Design the pin that joins a crank to a link in the lid drive of an outdoor drone dock.

- The crank is steel, 15.88 mm thick, with a reamed 8 mm hole.
- The link is 6.35 mm thick and carries a plastic plain bush of 8 mm bore. It runs 1.2 mm beside the crank, and the bush's flange fills most of that gap.
- Behind the crank a fixed bracket stands 5 mm away. On the link's open side there are 12 mm up to a screwed cover, which is fitted after the pin and taken off before it is drawn.
- The joint swings through 90° a few times a day. A stalled drive puts 943 N on the link.
- Damp air; no lubrication.
- A dealer must be able to take the joint apart with hand tools.
- Quantity: 8,000 a year.

At a stall the link pulls 4.4 mm from the crank's face, measured to the middle of its thickness. On a 7.95 mm pin that gives 943 × 4.4 / 49.3 = 84 MPa, well below the roughly 205 MPa yield of soft 304. Stainless also keeps the surface in the dry bush smooth.

The shank is 0.05 mm under the 8 mm bores, so it slides in by hand. A 12 mm head, 2.5 mm thick, stops it on the link's side, where there is room.

Behind the crank only 5 mm are free. A groove of 7 mm diameter and 1 mm width takes a DIN 6799 clip, and the shank ends 3 mm past the groove's near edge. The grip of 24.05 mm leaves 0.6 mm of end play over crank, gap and link.

Cold heading forms head and shank from wire with little waste, which suits 8,000 a year.

The part in CadQuery (millimetres):

```python
"""Crank pin."""

import cadquery as cq

PIN_D, PIN_PLAY = 8, 0.05
LINK_T = 6.35
CRANK_T = 15.88
LINK_GAP = 1.2

CRANK_GRIP = LINK_T + LINK_GAP + CRANK_T + 0.62
PIN_HEAD, PIN_TAIL, CLIP_GROOVE = (12, 2.5), 3, (7, 1)  # DIN 6799 groove
grip = CRANK_GRIP

r, groove, end = (PIN_D - PIN_PLAY) / 2, CLIP_GROOVE[0] / 2, grip + PIN_TAIL
pin = (
    cq.Workplane("XZ")
    .polyline([
        (0, -PIN_HEAD[1]),
        (PIN_HEAD[0] / 2, -PIN_HEAD[1]),
        (PIN_HEAD[0] / 2, 0),
        (r, 0),
        (r, grip),
        (groove, grip),
        (groove, grip + CLIP_GROOVE[1]),
        (r, grip + CLIP_GROOVE[1]),
        (r, end - 0.5),
        (r - 0.5, end),
        (0, end),
    ])
    .close()
    .revolve(360, (0, 0, 0), (0, 1, 0))
)

result = pin
```
